A strain wave reducer in a robot's wrist comes with a bare wave generator, which needs a shaft to carry it and to take the drive from a belt pulley: 1.2 N m at peak, 2,450 rpm, starting and stopping all day. Along the axis, from the inner end, come a ball bearing of 8 × 16 × 5 mm at 0 to 5 mm, the generator (20 mm bore, four M3 threads on a 26 mm circle in its outer face) at 11 to 17 mm, a sealed bearing of 10 × 19 × 5 mm at 21 to 26 mm, and the pulley (8 H7 bore with keyway) at 28.5 to 40 mm. Both outer rings slide into their housings as the finished shaft goes in. We build 400 robots a year, with one such shaft each.

Everything has to go on from one end or the other, so the shaft is thickest in the middle and steps down both ways.

A flange 32 mm across and 2 mm thick bears on the generator's outer face and takes its four screws. A 19.98 mm pilot, 4 mm long, centres it. Inward, a 10.2 mm neck leads to the 8 mm journal and is that bearing's shoulder. Outward, a 12.5 mm collar backs the second bearing on its 10 mm journal.

The pulley's end is 7.98 mm, so that it slides on by hand over a 3 mm key. A set screw alone could slip under constant reversing. Even on the 6.2 mm core beneath the keyseat, 1.2 N m gives only about 26 MPa.

Tempered 42CrMo4 bar is turned, and the keyseat and holes are cut. The bearing journals are ground, because the generator runs at full speed between them.

CAD program (CadQuery, mm):

```python
"""J5 input shaft, along z. Its inner end, the brief's 0 mm, is at z = 38, and the pulley's end at z = 78."""

import cadquery as cq

KEY_WIDTH, KEY_DEPTH = 3, 1.8  # DIN 6885: width, depth in the shaft; shafts of 8 take a key of 3, as small servo motors do
CLEAR = 3.4

RIGHT_Y = -62
BELT_W = 9
BELT_PLAY, RIM_T = 1.5, 1
PULLEY_W = BELT_W + BELT_PLAY
J5_BELT_Y = RIGHT_Y - 4.5
JOURNAL = 10
SMALL_W = 5
COLLAR = 12.5
SHORT_KEY = 10
BEARING_688 = (8, 16, 5)
J5_PILOT_Z, J5_BEARING_Z, GENERATOR_Z, GENERATOR_BORE, GENERATOR_CIRCLE = 38, 59, (49, 55), 20, 26
EDGE = 0.3

# radii and levels of the steps
pilot_r, pilot_top = BEARING_688[0] / 2, J5_PILOT_Z + BEARING_688[2]
neck_r, neck_top = 5.1, GENERATOR_Z[1] - 4
spigot_r, spigot_top = (GENERATOR_BORE - 0.02) / 2, GENERATOR_Z[1]
flange_r, flange_top = 16, GENERATOR_Z[1] + 2
collar_r, journal_r = COLLAR / 2, JOURNAL / 2
journal_top = J5_BEARING_Z + SMALL_W + 1
end_r, end_top = 3.99, PULLEY_W + RIM_T - J5_BELT_Y

# the low shoulders take a quarter of their height as chamfer
neck_edge = (neck_r - pilot_r) / 4
journal_edge = (journal_r - end_r) / 4

# (radius, z) once round the section
profile = [
    (0, J5_PILOT_Z),
    (pilot_r - EDGE, J5_PILOT_Z),
    (pilot_r, J5_PILOT_Z + EDGE),
    (pilot_r, pilot_top),
    (neck_r - neck_edge, pilot_top),
    (neck_r, pilot_top + neck_edge),
    (neck_r, neck_top),
    (spigot_r - EDGE, neck_top),
    (spigot_r, neck_top + EDGE),
    (spigot_r, spigot_top),
    (flange_r - EDGE, spigot_top),
    (flange_r, spigot_top + EDGE),
    (flange_r, flange_top - EDGE),
    (flange_r - EDGE, flange_top),
    (collar_r, flange_top),
    (collar_r, J5_BEARING_Z - EDGE),
    (collar_r - EDGE, J5_BEARING_Z),
    (journal_r, J5_BEARING_Z),
    (journal_r, journal_top - journal_edge),
    (journal_r - journal_edge, journal_top),
    (end_r, journal_top),
    (end_r, end_top - EDGE),
    (end_r - EDGE, end_top),
    (0, end_top),
]
shaft = cq.Workplane("XZ").polyline(profile).close().revolve(360, (0, 0), (0, 1))

keyseat = (
    cq.Workplane("YZ", origin=(4 - KEY_DEPTH, 0, PULLEY_W / 2 - J5_BELT_Y))
    .slot2D(SHORT_KEY, KEY_WIDTH, 90)
    .extrude(KEY_DEPTH)
)

# wave generator screws
generator_screws = (
    cq.Workplane("XY", origin=(0, 0, GENERATOR_Z[1]))
    .polarArray(GENERATOR_CIRCLE / 2, 45, 360, 4)
    .circle(CLEAR / 2)
    .extrude(2)
)

result = shaft.cut(keyseat).cut(generator_screws)
```
